At each rear corner of a site robot's frame, two 40 mm square steel tubes with 2 mm walls meet at a right angle, and the space beneath them is open. A guard is needed there to fend off carried bars and boots; expect knocks of 500 N sideways at its lower corner. It joins the undersides of both tubes, which lie level with each other, and must not project beyond their outer faces, because a tyre turns 51 mm outside the side tube. Two M5 × 8 button screws go into its side face from outside, 23 mm from the rear tube's outer face and 25 and 65 mm below the tubes. Wet concrete splashes it and it is hosed daily. The yearly need is 100.

The knock can come from the side or from behind, so the guard needs a face each way. A flat 3 mm plate 100 mm wide and 90 mm deep would see 500 × 90 / 150 = 300 MPa at its root, above the yield of S235. Bent into an angle, each leg stiffens the other at the corner where the knock lands.

I laser-cut it from 3 mm S235 and make one bend with a 3 mm inside radius. Both legs are 100 mm long and 90 mm high, with square top edges that weld straight to the tubes' undersides. Set 4 mm inside the tubes' outer faces, it leaves room for the weld and stays clear of the tyre. The steel is painted against slurry. The side leg has two M5 threads for the screws, 40 mm apart and 19 mm from the corner. They are drawn as 5 mm holes, but I cut them at 4.2 mm and tap them. The screws' heads, 2.75 mm high, stay within the 4 mm that the guard is set back.

CAD program (CadQuery, mm):

```python
"""Corner guard. z = 0 is half its height, 45 mm below the tubes' undersides; its outer faces lie on x = 0 and y = 0, and the leg along x goes under the side tube."""

import cadquery as cq

GUARD_LEG = 100
GUARD_H = 90
GUARD_T = 3
GUARD_SCREWS = [(-19, -20), (-19, 20)]

guard = (
    cq.Workplane("XY")
    .polyline([
        (-GUARD_LEG, 0),
        (0, 0),
        (0, GUARD_LEG),
        (-GUARD_T, GUARD_LEG),
        (-GUARD_T, GUARD_T),
        (-GUARD_LEG, GUARD_T),
    ])
    .close()
    .extrude(GUARD_H / 2, both=True)
)

# The bend: inside radius GUARD_T
guard = guard.edges("|Z").edges(cq.selectors.NearestToPointSelector((0, 0, 0))).fillet(2 * GUARD_T)
guard = guard.edges("|Z").edges(cq.selectors.NearestToPointSelector((-GUARD_T, GUARD_T, 0))).fillet(GUARD_T)

# u = x, v = z
screws = cq.Workplane("XZ").pushPoints(GUARD_SCREWS).circle(5 / 2).extrude(2 * GUARD_T, both=True)

result = guard.cut(screws)
```
